Two large hydraulic hoses from the surface plug in at the rear of a robot, one above its roof and one below its floor. Neither may pass through the sealed body, so each coupling needs a holder of its own outside.

- Datum: the body's flat steel surface.
- The coupling's axis runs fore and aft, 42 mm from that surface.
- The coupling has an M36 × 2 thread and a hexagon of up to 50 mm across flats. Its lock nut is 44 mm across flats.
- A spanner must go round both.
- A crew member may tug the hose with 500 N along the axis.
- Outdoor use, often under water.
- Needed: 120 a year, the same piece above and below.

A flat plate standing on the body does the job: 6 mm S235, laser-cut and welded along its foot, then painted with the body.

The hole is 36.5 mm for the M36 thread. The round end has a 26 mm radius, so the plate is 52 mm wide and fully backs the lock nut, which measures 50.8 mm over its corners. A wider plate would add nothing to the clamping.

The coupling's hexagon reaches 29 mm from the axis, which leaves 13 mm above the body for the spanner.

A 500 N tug bends the plate at its foot: 500 × 42 / (52 × 6² / 6) = 67 MPa, against a yield of 235. The sides are parallel and the outline is symmetrical, so the piece also fits upside down under the floor.

The part in FreeCAD (millimetres):

```python
"""Coupling tab. The origin is on the coupling's axis, in one face of the plate; the foot, at y = -42, stands on the body."""

import FreeCAD as App
import Part
from FreeCAD import Vector

CLEAR = {3: 3.4, 4: 4.5, 5: 5.5, 6: 6.6, 8: 9, 10: 11, 12: 13.5, 16: 17.5, 20: 20.5, 22: 22.5, 36: 36.5}
TAB_T = 6
TAB_H = 42

start, end = Vector(-26, 0, 0), Vector(26, 0, 0)
sides = Part.makePolygon([start, Vector(-26, -TAB_H, 0), Vector(26, -TAB_H, 0), end])
eye = Part.Arc(end, Vector(0, 26, 0), start).toShape()
outline = Part.Wire(sides.Edges + [eye])

part = Part.Face(outline).extrude(Vector(0, 0, TAB_T))
part = part.cut(Part.makeCylinder(CLEAR[36] / 2, TAB_T))

result = part
Part.show(result)
```
